Axle for one planet gear in the slow stage of a track drive. The carrier that holds it stands still. Datum: the carrier's face towards the motor.

- Carrier bores: 20 mm, from 0 to 16 and from 52.4 to 58.4. The part may not stand out at either end.
- The planet, 34 mm wide, runs between them on two needle cages K20x26x17, whose needles roll directly on this part. The cages meet at 34.2.
- Load: 10.7 kN at peak, tangential to the carrier, either way.
- The cages get no oil from outside; oil thrown by the gears reaches only the end away from the motor.
- A radial hole, 3 mm in diameter, at 8 in the carrier takes a spring pin. The part goes in from the far end and must be lined up with that hole by hand.
- Three per gearbox, 1,800 a year.

Needles roll on it, so the pin is its own inner race: 16MnCr5 bar, turned, carburised and ground to 19.99 mm. It is 57.4 mm long, 0.5 mm inside the carrier at each end.

Taken as resting at the middle of each bore, it bends under 10.7 kN x (47.4 / 4 - 34 / 8) = 81 N m, or about 104 MPa.

Oil enters by a 6 mm bore, drilled 26 mm deep from the open end, and leaves by a 3 mm cross hole where the two cages meet. That hole points along the carrier's radius. The load is tangential, so the needles don't press on its edges, and it runs along the neutral axis of bending.

A second 3 mm cross hole, 7.5 mm from the other end, takes the spring pin, which stops the axle turning and sliding. It can't be seen during assembly, so a screwdriver slot in the far end runs in line with it. Holes and slot are cut before hardening.

The part in FreeCAD (millimetres):

```python
"""Second pin."""

import FreeCAD as App
import Part
from FreeCAD import Vector

WIDTH_2 = 34
PIN_D = 20
WASHER_T = 1
PLAY = 0.2
PLATE_2 = 16
CHEEK_2 = 6
GAP_2 = WIDTH_2 + 2 * (WASHER_T + PLAY)
CARRIER_2_L = PLATE_2 + GAP_2 + CHEEK_2
PIN_SUNK = 0.5
ROLL_PIN_D = 3
SLOT_W, SLOT_DEPTH = 2.5, 1.5  # a screwdriver slot in each planet pin, in line with its cross hole
OIL_BORE, OIL_DEPTH, OIL_HOLE = 6, 26, 3  # the second pins lead oil in between their needle cages
PIN_H6 = PIN_D - 0.01


def drilled(d, depth):
    tip = 0.3 * d
    hole = Part.makeCylinder(d / 2, depth, Vector(0, 0, -depth))
    return hole.fuse(Part.makeCone(0, d / 2, tip, Vector(0, 0, -depth - tip)))


def cross_hole(d, z):
    return Part.makeCylinder(d / 2, 2 * PIN_D, Vector(-PIN_D, 0, z), Vector(1, 0, 0))


PIN_2_L = CARRIER_2_L - 2 * PIN_SUNK
OIL_AT = PLATE_2 + GAP_2 / 2 - PIN_SUNK


def planet_pin(length, plate):
    """Its z = 0 lies PIN_SUNK inside the carrier's plate."""
    pin = Part.makeCylinder(PIN_H6 / 2, length)
    pin = pin.makeChamfer(0.5, [e for e in pin.Edges if isinstance(e.Curve, Part.Circle)])
    pin = pin.cut(cross_hole(ROLL_PIN_D, plate / 2 - PIN_SUNK))
    slot = Part.makeBox(PIN_D, SLOT_W, 2 * SLOT_DEPTH,
                        Vector(-PIN_D / 2, -SLOT_W / 2, length - SLOT_DEPTH))
    return pin.cut(slot)


pin = planet_pin(PIN_2_L, PLATE_2)
pin = pin.cut(drilled(OIL_BORE, OIL_DEPTH).translated(Vector(0, 0, PIN_2_L)))
pin = pin.cut(cross_hole(OIL_HOLE, OIL_AT))

result = pin.removeSplitter()
Part.show(result)
```
